- Slides up and down a leaning column and carries a gym seat.
- Column: 100 × 50 mm outside, running through the carriage. Plastic liners 1.5 mm thick line the two 100 mm faces and turn round the corners, with 0.5 mm play per side.
- Datum: the seat lock's axis, square to the column's front face. The lock's M20 barrel screws into a boss welded on the front.
- An M10 stop screw sits opposite on the rear, in a weld nut with a 12.4 mm pilot.
- The seat beam is welded on the rear, centred 60 mm above the datum.
- The column is free for 216 mm above the highest lock position.
- Load: 1,570 N on the seat, up to 400 mm from the column's axis. It must not jam when lifted there, at a friction of 0.3.
- 400 a year.

Jamming sets the length. A sliding sleeve locks itself when it is shorter than twice the friction times the lever: 2 × 0.3 × 400 = 240 mm. I take 280 mm, with the lock in the middle, so it ends 140 mm above the lock and stays on the free column.

A stock 110 × 60 × 3 tube has a 104 × 54 mm inside. That leaves 2 mm per side round the column, just right for liner and play, so nothing needs machining inside. The tube must be ordered with its inner weld bead removed, though: a bead 1 mm high under a liner would use up the play on both sides. S355 is chosen for the loaded walls: a user on the rear edge brings 628 Nm, which presses on the ends with about 2.2 kN each.

The tube is sawn square at both ends. A jig drills two holes in line: 21 mm in front, to pass the M20 barrel, and 12.5 mm at the rear for the weld nut's pilot. The tube is welded to its seat beam, then powder-coated.

The part in CadQuery (millimetres):

```python
"""Carriage. It stands on z = 0 with its front toward -x; the lock's axis, the brief's datum, is at z = 140."""

import cadquery as cq

WALL, CORNER = 3, 10  # the round-cornered tube of gym frames
CARRIAGE_TUBE, CARRIAGE = (60, 110), 280  # long enough not to jam when the seat is lifted by its rear edge
WELD_NUT_PILOT = (12.5, 1.2)
BARREL_HOLE = 21

width, depth = CARRIAGE_TUBE
bore = (
    cq.Workplane("XY")
    .box(width - 2 * WALL, depth - 2 * WALL, CARRIAGE, centered=(True, True, False))
    .edges("|Z")
    .fillet(CORNER - WALL)
)
tube = (
    cq.Workplane("XY")
    .box(width, depth, CARRIAGE, centered=(True, True, False))
    .edges("|Z")
    .fillet(CORNER)
    .cut(bore)
)

# Holes through one wall each
middle = cq.Workplane("YZ", origin=(0, 0, CARRIAGE / 2))
barrel_hole = middle.circle(BARREL_HOLE / 2).extrude(-width)
weld_nut_hole = middle.circle(WELD_NUT_PILOT[0] / 2).extrude(width)

result = tube.cut(barrel_hole).cut(weld_nut_hole)
```
